Design the fixed half of a hand-locked arm hinge for a spraying drone; 2,400 a year.

Datum: x outward along the arm, 0 at the hinge pin; y toward the folding side.
- A saddle and strap grip it on 40 mm diameter, x -78 to -38. A radial M4 screw at x -58 sets its roll: 1° one way or the other, by corner.
- The locking collar has an M50 x 1.5 thread at x -22 to -14 and a 48 mm bore from x -10 outward.
- The arm's face meets it at x 17. The arm has a tongue 11.95 mm thick, rounded R6 about the pin at y 17, and opposite it a tab of that thickness reaching in to x 10.
- The pin has a 7 x 2.5 mm head, a 4.95 mm shoulder 19 mm long and an M4 tip.
- The arm folds 129°.
- Leads pass through, with a 21 x 11 mm plug.
- Peak lift: 260 N at x 588.
- Washed daily.

Bending is worst at the saddle's outer edge: 260 × 626 mm = 163 N m. With 40 mm outside and a 32 mm bore the section modulus is 3,710 mm³, so the stress is 44 MPa. That is low for 7075, and the bore lets the plug through. Bare 7075 pits under daily washing, so the stub is anodised after machining, 10 µm thick, and sealed. That adds about 0.005 mm to each face: the tongue's slot and the pin's hole keep 0.04 of their 0.05 mm play, and the M50 thread grows by 0.02 mm in pitch diameter, within the 0.032 mm that class 6g leaves.

Thread, nose and shoulder must run true to each other, so the stub is turned from tube, then milled. The 50 mm part gives the saddle a shoulder and carries 11 mm of thread. The nose is 47.9 mm, a close fit in the collar.

Inside, the nose is milled out to 39 mm, except on the pin's side. There the metal stays as two cheeks, with a 12 mm slot for the tongue. A notch opposite, also 12 mm wide, holds the tab against twist.

The pin's head sinks into an 8 mm recess, so that the collar slides over it. Two M4 holes, on opposite sides and each 1° off square, let one part serve all four corners.

CAD program (build123d, mm):

```python
"""Hinge stub. Aluminium 7075, anodised 10 µm and sealed after machining; the sizes are those before anodising."""

import math
from build123d import *

ROLL = 1  # of each hinge about its arm: a front arm rises as it folds and a rear one sinks, so that the pods pass clear
TUBE_D = 40
PIN_Y, PIN_Z, PIN_SPOT, PIN_HOLE, PIN_REAMED = 17, 10, 8, 5, 19.5  # the pivot screw's head seats at PIN_Z
STUB_BACK, STUB_SHOULDER, STUB_NOSE, JOINT_FACE = -78, -38, -14, 17
STUB_WAY, STUB_STEP, NOSE_D, NOSE_BORE, NOSE_ROOM, NOSE_FLOOR = 32, -18, 47.9, 22, 39, -30  # the nose is thin but for the cheeks of its fork
LOCK_D = 50
FORK_W, NOTCH_FLOOR, RELIEF = 12, 9.5, 15.3
TONGUE_R = 6
SADDLE_L = 40
SADDLE_U = STUB_SHOULDER - SADDLE_L / 2


def tan(angle):
    return math.tan(math.radians(angle))


def turned(profile, axis=Axis.Z):
    """A round body from its (radius, length) outline."""
    along_x = axis == Axis.X
    with BuildPart() as body:
        with BuildSketch(Plane.XZ):
            with BuildLine():
                Polyline([(h, r) if along_x else (r, h) for r, h in profile], close=True)
            make_face()
        revolve(axis=axis)
    return body.part


def bores(places, diameter, depth, point=False):
    """Drills at each place, along its -z; a blind hole ends in the drill's point."""
    tip = diameter / 2 / tan(59) if point else 0
    drill = turned([(0, 0), (diameter / 2, 0), (diameter / 2, -depth), (0, -depth - tip)])
    return [place * drill for place in places]


CHEEK_Y = PIN_Y - TONGUE_R  # the inside of the fork's cheeks, and of the tongue
STUB_PROFILE = [(STUB_WAY / 2 + 1, STUB_BACK), (TUBE_D / 2 - 1, STUB_BACK), (TUBE_D / 2, STUB_BACK + 1), (TUBE_D / 2, STUB_SHOULDER), (LOCK_D / 2, STUB_SHOULDER),
                (LOCK_D / 2, STUB_NOSE - 1), (NOSE_D / 2, STUB_NOSE), (NOSE_D / 2, JOINT_FACE - 0.5), (NOSE_D / 2 - 0.5, JOINT_FACE),
                (NOSE_BORE / 2, JOINT_FACE), (NOSE_BORE / 2, STUB_STEP + 3), (STUB_WAY / 2, STUB_STEP), (STUB_WAY / 2, STUB_BACK + 1)]
STUB_HOLES = [Pos(SADDLE_U, 0, 0) * Rot(turn, 0, 0) * Pos(0, 0, TUBE_D / 2) for turn in (-ROLL, 180 + ROLL)]  # the strap's screw sets the roll
PIN_SEAT = Pos(0, PIN_Y, PIN_Z)


def nose_room():
    with BuildSketch(Plane.YZ.offset(NOSE_FLOOR)) as room:
        Circle(NOSE_ROOM / 2)
        with Locations((CHEEK_Y, 0)):
            Rectangle(NOSE_D, NOSE_D, align=(Align.MIN, Align.CENTER), mode=Mode.SUBTRACT)
        fillet(room.vertices().group_by(Axis.X)[-1], 7)
    return room.sketch


drilled = PIN_HOLE / 2 - 0.1
pin_hole = turned([(0, PIN_Z), (PIN_SPOT / 2, PIN_Z), (PIN_SPOT / 2, 0), (PIN_HOLE / 2, 0), (PIN_HOLE / 2, -PIN_REAMED), (drilled, -PIN_REAMED), (drilled, -PIN_REAMED - 0.7),
                   (2, -PIN_REAMED - 0.7 - (drilled - 2) / tan(59)), (2, -NOSE_D), (0, -NOSE_D)])
with BuildPart() as part:
    add(turned(STUB_PROFILE, Axis.X))
    extrude(nose_room(), JOINT_FACE - NOSE_FLOOR, mode=Mode.SUBTRACT)
    with Locations((STUB_NOSE, 0, 0)):
        Box(LOCK_D, LOCK_D, FORK_W, align=(Align.MIN, Align.MIN, Align.CENTER), mode=Mode.SUBTRACT)
    with Locations((NOTCH_FLOOR, 0, 0)):
        Box(LOCK_D, LOCK_D, FORK_W, align=(Align.MIN, Align.MAX, Align.CENTER), mode=Mode.SUBTRACT)
    with Locations((RELIEF, PIN_Y, 0)):
        Box(LOCK_D, LOCK_D, LOCK_D, align=(Align.MIN, Align.MIN, Align.CENTER), mode=Mode.SUBTRACT)
    add([PIN_SEAT * pin_hole, *bores(STUB_HOLES, 4, 5)], mode=Mode.SUBTRACT)

result = part.part
```
